A palletizing station stands on levelling feet. At one end, two of them screw up into a rectangular steel tube, and this part gives each its thread.

- The foot has an M16 stud, pitch 2, whose end is 130 mm above the floor.
- The tube's underside is 80 mm above the floor and flat for 24 mm across. Its wall is 5 mm thick and the space inside is 70 mm high.
- The tube's lower wall has a 24.5 mm hole on the stud's axis; the upper wall is closed.
- A lock nut, 24 mm across flats, is tightened against this part from below.
- Load: up to 2 kN upward and 300 N sideways at the foot.
- The tube belongs to a welded frame of mild steel.
- 600 a year.

The tube's 5 mm wall would give an M16 thread only two and a half turns, so the thread needs a body of its own. I turn it from S235 bar, which welds to the frame.

The body is 24 mm in diameter, for the 24.5 mm hole, and stands 24 mm into the tube. Below it is a rim of 28 x 3 mm. The thread runs through all 27 mm, over thirteen turns, which steadies the stud against side load and lets its end pass on into the tube.

The rim takes the upward push on the tube's underside. It overlaps the hole by 1.75 mm, and about 107 mm² of this lies on the flat between the tube's rounded corners, so 2 kN gives 19 MPa and the weld need not carry it. The rim also gives the lock nut a flat seat and the weld an edge to run along. A 1 mm chamfer at the top leads the body into the hole.

The part in OpenSCAD (millimetres):

```openscad
// Foot boss. z = 0 is the tube's underside, 80 mm above the floor; the body stands up into the tube, the rim lies below.

$fn = 96;

LEAD = 0.5;  // chamfer on the rim's lower edge
FOOT_M = 16;
BOSS_D = 24;
BOSS_L = 24;
BOSS_RIM = 28;
BOSS_RIM_T = 3;
BOSS_LEAD = 1;  // chamfer on the body's upper edge

module foot_boss_profile() {
    polygon([
        [FOOT_M / 2, -BOSS_RIM_T],
        [BOSS_RIM / 2 - LEAD, -BOSS_RIM_T],
        [BOSS_RIM / 2, -BOSS_RIM_T + LEAD],
        [BOSS_RIM / 2, 0],
        [BOSS_D / 2, 0],
        [BOSS_D / 2, BOSS_L - BOSS_LEAD],
        [BOSS_D / 2 - BOSS_LEAD, BOSS_L],
        [FOOT_M / 2, BOSS_L]
    ]);
}

module boss() {
    rotate_extrude() foot_boss_profile();
}

boss();
```
